This is the front half of a toy robot's left upper arm, posed by hand. Datum: the shoulder point, x outward, y up, z forward; the rear half meets it at z = 0 and will suit it.

- Shoulder: the axis runs inward and up at 22° to the horizontal. The torso's 3 mm wall starts 2.5 along it, with a Ø11.7 hole. The arm must hold its pose.
- Swing: 45° back to 120° forward. The torso's stop stands behind that wall, beyond radius 8. One face lies in a plane through the axis at 45° to the seam; the other meets a corner at radius 11 after 120°.
- Elbow: centre (17.4, −33). A zinc link rises from it, leaning 12° inward: stem 4.4 × 4.8, Ø8 eye with a Ø4.6 hole 18 up, then a 3.4 wide tail to 26. It may not wobble.
- The forearm's top is a ball of radius 9.9 and bends 60° forward.
- Load: 30 N at the fist, 56 below the elbow.

The elbow link carries the whole load, so I build the half round it: an ABS moulding with a 1.7 wall.

Two stays hold stem and tail, centred 13 mm apart. The nearer one takes 30 × (56 + 25) / 13 = 187 N. When the fist is pushed fore or aft, one half takes it all on a seat floor of 1.8 × 4.1, which is 25 MPa. The farther one takes 187 − 30 = 157 N, but on a floor of only 1.4 × 3.1, which is 36 MPa. ABS yields at about 40 MPa, so both hold, the farther one with little to spare. Their seats taper by 3° and are 0.02 tight, so closing the arm wedges the link free of play. One screw boss, Ø4.4, passes through the eye, and a Ø6.4 shoulder clamps it.

At the top is half of a Ø11.4 peg, with a Ø9.3 groove in which a 1.5 mm rubber ring is squeezed to 1.2. The flange behind the wall has a radius of 11 on this half, so its edges meet the torso's stop at both ends of the swing.

Round the elbow I cut a socket of radius 10.5, 0.6 clear of the forearm's ball. The cuff climbs 24° toward the front to make way for the bend.

The part in build123d (millimetres):

```python
"""Left upper arm front."""

import math
from bisect import bisect
from functools import cache
from itertools import accumulate
from build123d import *

WALL = 1.7
RIB = 1.2
SKIN_DRAFT = 2.5
DRAFT = 1.5
CORE_DRAFT = 0.6
SECTIONS = 22  # of each loft
GROOVE_W, GROOVE_DEPTH = 0.8, 0.45
TOP = 40  # clear above every half shell
FRONT, REAR = 0, 1
PILOT_D, CLEAR_D, BOSS_D, WELL_D, WELL_BOSS_D = 1.75, 2.5, 4.4, 4.8, 7.2
SPIGOT, SEAT, SOCKET_D = 1.2, 1.3, 4.7  # each boss enters its well, which locates the halves
BEARING_T = 3.0
END_PLAY = 0.15
LAND, FLANGE_T, FLANGE_LAP, GLAND = 1.3, 1.6, 1.8, 1.05
SHOULDER_PEG_D = 11.4
SHOULDER_LUG_R = 11
SHOULDER_FLANGE_T = 2.2
SHOULDER_DIP = 22
HOOD_DEPTH = 2.5
UPPER_ARM = [(y, a, b, d, d, 2.4) for y, a, b, d in [
    (-33, 3.6, 28.8, 12.6), (-32, 2.3, 29.6, 13.5), (-29, 0.9, 29.6, 14), (-25, -0.5, 27, 13.8), (-18.5, -1.6, 22.5, 13.2), (-11, -2.5, 18.3, 12.2),
    (-5, -2.9, 15.3, 11.2), (0, -1.6, 13.1, 10.2), (5, 0.5, 10.6, 8), (8, 2.3, 8, 4.8), (9, 3.6, 6.2, 2.4)]]
ELBOW = (17.4, -33)
ELBOW_CANT = 12
ELBOW_SOCKET_R = 10.5
CUFF_RISE = 24
STEM_W = 4.4
STEM_T = 4.8
STEM_L = 18
TAIL_W = 3.4
STEM_STAYS = ((11, 12.8), (24.2, 25.6))
STEM_SHOULDER_D = 6.4
STEM_PINCH = 0.02
CLAMP_GAP = 0.2
CUFF_LINE, ARM_CREASE = [(-1, -27.4), (14, -24), (29, -27.4)], [(5, 3), (7.5, -23)]
CAST_DRAFT = 3


def tan(degrees):
    return math.tan(math.radians(degrees))


def polar(r, degrees, about=(0, 0)):
    return about[0] + r * math.cos(math.radians(degrees)), about[1] + r * math.sin(math.radians(degrees))


def blend(rows, steps=12):
    """Many rows on curves that pass through the given ones and never overshoot them."""
    runs = [math.hypot(b[0] - a[0], max(abs(v - u) for u, v in zip(a[1:4], b[1:4]))) for a, b in zip(rows, rows[1:])]
    rates = [[(v - u) / h for u, v in zip(a, b)] for a, b, h in zip(rows, rows[1:], runs)]
    slopes = [rates[0], *([2 * p * q / (p + q) if p * q > 0 else 0 for p, q in zip(a, b)] for a, b in zip(rates, rates[1:])), rates[-1]]
    return [[(1 + 2 * t) * (1 - t) ** 2 * a + t * (1 - t) ** 2 * h * p + t * t * (3 - 2 * t) * b + t * t * (t - 1) * h * q
             for a, b, p, q in zip(rows[k], rows[k + 1], slopes[k], slopes[k + 1])]
            for k, h in enumerate(runs) for t in (i / steps for i in range(steps))] + [list(rows[-1])]


def read(table, keys, key):
    """The row of a table at that key."""
    k = min(max(bisect(keys, key), 1), len(keys) - 1)
    t = min(max((key - keys[k - 1]) / (keys[k] - keys[k - 1]), 0), 1)
    return [a + (b - a) * t for a, b in zip(table[k - 1], table[k])]


def sunk(table, inset):
    """The rows of the surface that lies inset below the skin, or above it if that is negative."""
    heights, pick, out = [r[0] for r in table], min if inset > 0 else max, []
    for y in heights:
        y += inset * (1 - 2 * (y - heights[0]) / (heights[-1] - heights[0]))
        near = [(read(table, heights, y + dy), dx) for dx, dy in (polar(inset, a) for a in range(-90, 91, 10))]
        out.append([y, -pick(-r[1] - d for r, d in near), pick(r[2] - d for r, d in near), pick(r[3] - d for r, d in near), read(table, heights, y)[4]])
    return out


def section(y, x0, x1, depth, fullness, rise, past=0.5):
    """One row as a closed outline: a drafted arch that starts just past the seam. Fullness: 2 is an ellipse, 4 nearly square."""
    middle, half, high, handle = (x0 + x1) / 2, (x1 - x0) / 2, depth + past, (8 * 2 ** (-1 / fullness) - 4) / 3
    flank = half - tan(SKIN_DRAFT) * handle * high
    side = [(half, 0), (flank, handle * high), (handle * flank, high)]
    poles = [Vector(middle + x, y + rise * (z - past), z - past) for x, z in [*side, *((-x, z) for x, z in side[::-1])]]
    return Wire([Edge.make_bspline(poles, [0, 0, 0, 0, 1, 1, 2, 2, 2, 2], 3), Edge.make_line(poles[-1], poles[0])])


def body(rows, half, inset=0.0, arch=0):
    """One half of a sculpted link, lofted along Y; with inset, the room inside it. arch: the angle at which its lower end climbs away from the seam."""
    table = blend([(*r[:3], r[3 + half], r[5]) for r in rows])
    table = sunk(table, inset) if inset else table
    run = [0, *accumulate(math.dist(a[:4], b[:4]) for a, b in zip(table, table[1:]))]
    even = [read(table, run, run[-1] * k / SECTIONS) for k in range(SECTIONS + 1)]
    flares = [math.sin(math.atan2(b[2] - b[1] - a[2] + a[1], 2 * (b[0] - a[0]))) for a, b in zip(even, even[2:])]
    solid = Solid.make_loft([section(*row, tan(DRAFT) * flare) for row, flare in zip(even, [1, *flares, -1])])
    solid = solid.split(Plane.XY.offset(-0.2 if inset > 0 else 0), Keep.TOP)
    return solid.split(Plane((0, table[0][0] + 0.1, 0), z_dir=(0, 1, -tan(arch))), Keep.TOP) if arch else solid


def outline(corners):
    """A flat face through corners (x, y) or (x, y, radius)."""
    with BuildSketch() as sketch:
        Polygon(*[c[:2] for c in corners], align=None)
        for x, y, radius in (c for c in corners if len(c) > 2):
            fillet(sketch.vertices().sort_by_distance((x, y, 0))[0], radius)
    return sketch.face()


def slot(a, b, d):
    with BuildSketch() as sketch:
        with Locations(((a[0] + b[0]) / 2, (a[1] + b[1]) / 2)):
            SlotCenterToCenter(math.dist(a, b), d, rotation=math.degrees(math.atan2(b[1] - a[1], b[0] - a[0])))
    return sketch.face()


def box(x0, x1, y0, y1, radius=0):
    return outline([(x, y, radius) if radius else (x, y) for x, y in ((x0, y0), (x1, y0), (x1, y1), (x0, y1))])


def drafted(face, z0, z1, angle=CORE_DRAFT):
    """The face at z0, drawn to z1: it narrows on the way, or widens if the angle is negative."""
    way = (0, 0, math.copysign(1, z1 - z0))
    with BuildPart() as prism:
        extrude(Pos(0, 0, z0) * face, abs(z1 - z0), dir=way)
        if angle:
            draft([f for f in prism.faces() if abs(f.normal_at().Z) < 0.5], Plane((0, 0, z0), z_dir=way), angle)
    return prism.solid()


def post(at, d, z0, z1, angle=-CORE_DRAFT):
    """A round boss or hole, d across at z0: it widens toward z1, or narrows if the angle is positive."""
    plane, length = Plane((at[0], at[1], z0), x_dir=(0.6, 0.8, 0), z_dir=(0, 0, z1 - z0)), abs(z1 - z0)
    return Solid.make_cone(d / 2, d / 2 - length * tan(angle), length, plane) if angle else Solid.make_cylinder(d / 2, length, plane)


def rib(x0, x1, y0, y1, z0, z1=TOP):
    """A rib that hangs from the wall down to z0."""
    return drafted(box(x0, x1, y0, y1), z0, z1, -CORE_DRAFT)


def turned(profile, axis=Axis.Z):
    """A profile (radius, along) revolved about Z; or about Y, over the half above the seam."""
    with BuildPart() as round_part:
        if axis == Axis.Z:
            revolve(Plane.XZ * outline(profile), Axis.Z)
        else:
            revolve(outline(profile), Axis((0, 0, 0), (0, -1, 0)), 180)
    return round_part.solid()


def engraving(faces, below):
    """Cutters for panel lines: what the faces cover, down to the surface below."""
    return [s for f in faces for s in (drafted(f, 0, TOP, 0) - below).solids()]


def stroke(points, width=GROOVE_W):
    """A thin face along a line of points."""
    with BuildSketch() as sketch:
        for a, b in zip(points, points[1:]):
            add(slot(a, b, width))
    return sketch.face()


def bow(points, width=GROOVE_W):
    """A thin face along the arc through three points."""
    with BuildSketch() as sketch:
        with BuildLine():
            curve = ThreePointArc(*points)
        SlotArc(curve, width)
    return sketch.face()


def pilot(at, z0, z1):
    lead_in = [(0, z0 - 1), (PILOT_D / 2 + 0.3, z0 - 1), (PILOT_D / 2 + 0.3, z0), (PILOT_D / 2, z0 + 0.4), (PILOT_D / 2 - (z1 - z0 - 0.4) * tan(CORE_DRAFT), z1), (0, z1)]
    return Pos(at[0], at[1]) * turned(lead_in)


def well_boss(at, drop=0.0, d=WELL_BOSS_D):
    return post(at, d, drop if drop else -1, TOP)


def well(at, drop=0.0, socket=SOCKET_D):
    """The socket for the other half's boss, the screw's hole, and the well for its head."""
    floor, seat = drop + SPIGOT, drop + SPIGOT + SEAT
    return Pos(at[0], at[1]) * turned([(0, drop - 0.1), (socket / 2 + 0.15, drop - 0.1), (socket / 2, floor), (CLEAR_D / 2, floor), (CLEAR_D / 2, seat),
                                       (WELL_D / 2, seat), (WELL_D / 2 + (TOP - seat) * tan(CORE_DRAFT), TOP), (0, TOP)])


def peg(d, collar, root, flange=None, flange_t=FLANGE_T):
    """Half of a friction pivot along +Y, from the near face of its bearing wall: collar, land, groove for the rubber ring, and flange."""
    r, cone = d / 2, tan(2)
    flange, back = flange or r + FLANGE_LAP, BEARING_T + END_PLAY
    return turned([(0, -root), (collar, -root), (collar, -END_PLAY - collar * cone), (r, -END_PLAY - r * cone), (r, LAND - 0.2), (r - GLAND, LAND - 0.1),
                   (r - GLAND, back + (r - GLAND) * cone), (flange, back + flange * cone), (flange, back + flange_t + 0.2), (0, back + flange_t + 0.2 + flange * cone)], Axis.Y)


def bore(d, y0, y1):
    """A hole along Y whose axis lies in the seam."""
    return Solid.make_cylinder(d / 2, y1 - y0, Plane((0, y0, 0), x_dir=(0, 0, -1), z_dir=(0, 1, 0)))


def mirrored(part, about):
    with BuildPart() as other:
        add(part.mirror(about))
    return other.part


ARM_PIVOT = Rot(0, 0, 90 - SHOULDER_DIP) * Pos(0, HOOD_DEPTH)
ELBOW_FRAME = Pos(*ELBOW) * Rot(0, 0, ELBOW_CANT)
ARM_SCREW = polar(STEM_L, 90 + ELBOW_CANT, ELBOW)
ARM_DROP = STEM_T / 2 - STEM_PINCH


@cache
def upper_arm_half(half):
    """Its screw clamps the eye of the elbow link, and with it the stem and the tail in the tapered seats of two stays."""
    arch = CUFF_RISE if half == FRONT else 0
    with BuildPart() as room:
        add(body(UPPER_ARM, half, WALL, arch))
        add([ELBOW_FRAME * rib(-20, 20, y0, y1, -1) for y0, y1 in STEM_STAYS], mode=Mode.SUBTRACT)
        add(ELBOW_FRAME * rib(-RIB / 2, RIB / 2, STEM_STAYS[0][0] + 1, STEM_L - 2, ARM_DROP), mode=Mode.SUBTRACT)
        add(post(ARM_SCREW, STEM_SHOULDER_D, ARM_DROP, TOP) if half == FRONT else well_boss(ARM_SCREW, ARM_DROP), mode=Mode.SUBTRACT)
    with BuildPart() as shell:
        add(body(UPPER_ARM, half, arch=arch))
        if half == FRONT:
            add(engraving([bow(CUFF_LINE), stroke(ARM_CREASE)], body(UPPER_ARM, half, GROOVE_DEPTH)), mode=Mode.SUBTRACT)
        add(ARM_PIVOT * peg(SHOULDER_PEG_D, 6.8, 5, SHOULDER_LUG_R if half == FRONT else None, SHOULDER_FLANGE_T))  # the wider half of the flange meets the stop
        add(room.part, mode=Mode.SUBTRACT)
        add(ARM_PIVOT * bore(4.6, -6, 8), mode=Mode.SUBTRACT)
        add(ELBOW_FRAME * Solid.make_sphere(ELBOW_SOCKET_R), mode=Mode.SUBTRACT)
        for w, (y0, y1) in zip((STEM_W, TAIL_W), STEM_STAYS):
            floor = w / 2 - STEM_PINCH - ARM_DROP * tan(CAST_DRAFT)
            add(ELBOW_FRAME * drafted(box(-floor, floor, y0 - 0.5, y1 + 0.5), ARM_DROP, -1, -CAST_DRAFT), mode=Mode.SUBTRACT)
        if half == FRONT:
            tip = -ARM_DROP - SPIGOT + CLAMP_GAP
            add(post(ARM_SCREW, BOSS_D, tip, ARM_DROP + 1))
            add(pilot(ARM_SCREW, tip, 9.5), mode=Mode.SUBTRACT)
        else:
            add(well(ARM_SCREW, ARM_DROP), mode=Mode.SUBTRACT)
    return shell.part


part = upper_arm_half(FRONT)
half = FRONT
side = 1

part = mirrored(part, Plane.XY) if half == REAR else part

result = mirrored(part, Plane.YZ) if side < 0 else part
```
